Each foot of a walking robot ends in a changeable tip: a stiff core under a soft sole. This is the core.
- It sits on the leg's flat round end, 15 mm in diameter. The M4 stud between them reaches 6.5 mm into the core, and stays there when the tip is unscrewed.
- The whole tip, sole included, is 15 mm in diameter and 15 mm long, with a round end.
- The sole is moulded on and needs 2 mm of depth to be soft enough. It must not peel off when the foot drags.
- The mould holds the core by its stud hole.
- Foot load: up to 32 N, from straight above to well aslant.
- Twelve a year are needed, plus spares.

Taking 2 mm for the sole leaves a core 11 mm in diameter and 13 mm high, with a domed end so that the sole is equally thick all round. Silicone bonds poorly to nylon, so a groove 2 mm wide and 0.8 mm deep runs round the core, 2.5 mm above the flat, and locks the sole in place.

The stud is locked into a brass insert with thread locker, so that it stays in the core when the tip is unscrewed. The insert is melted in, and must be of the slim M4 kind, 6 mm long with a 5 mm body; the common kind needs a hole of about 5.6 mm. Its seat is 5 mm wide and 7.5 mm deep, 1 mm deeper than the stud reaches. The wall round it is 3 mm, and 2.2 mm at the groove.

It is printed upright in nylon powder, which keeps the seat round, both for the insert and for the mould's pin.

The model, in build123d:

```python
"""Tip core."""

from build123d import *

LEAD_IN = 0.5
TIP, TIP_SKIN, TIP_GROOVE = 15, 2, (2.5, 2, 0.8)  # groove: height, width, depth
STUD_LENGTH, STUD_OUT = 12, 5.5


def bore(diameter, depth, plane, lead_in=LEAD_IN):
    """A hole below a plane, with a chamfered mouth."""
    mouth = Solid.make_cone(diameter / 2, diameter / 2 + lead_in, lead_in, plane.offset(-lead_in))
    return Solid.make_cylinder(diameter / 2, depth, plane.offset(-depth)).fuse(mouth)


def facing(origin, z_dir, x_dir=None):
    return Plane(origin=origin, z_dir=z_dir, x_dir=x_dir)


def dome(radius, groove=None):
    """Half the section of a tip or of its core, standing on z = 0."""
    with BuildSketch(Plane.XZ) as section:
        Rectangle(radius, TIP / 2, align=(Align.MIN, Align.MIN))
        with Locations((0, TIP / 2)):
            Circle(radius)
        Rectangle(radius, TIP, align=(Align.MIN, Align.MIN), mode=Mode.INTERSECT)
        if groove:
            with Locations((radius, groove[0])):
                Rectangle(groove[2], groove[1], align=(Align.MAX, Align.MIN), mode=Mode.SUBTRACT)
    return section.sketch


section = dome(TIP / 2 - TIP_SKIN, TIP_GROOVE)
with BuildPart() as core:
    revolve(section, Axis.Z)
    add(bore(5, STUD_LENGTH - STUD_OUT + 1, facing((0, 0, 0), (0, 0, -1)), 0.3), mode=Mode.SUBTRACT)

result = core.part
```
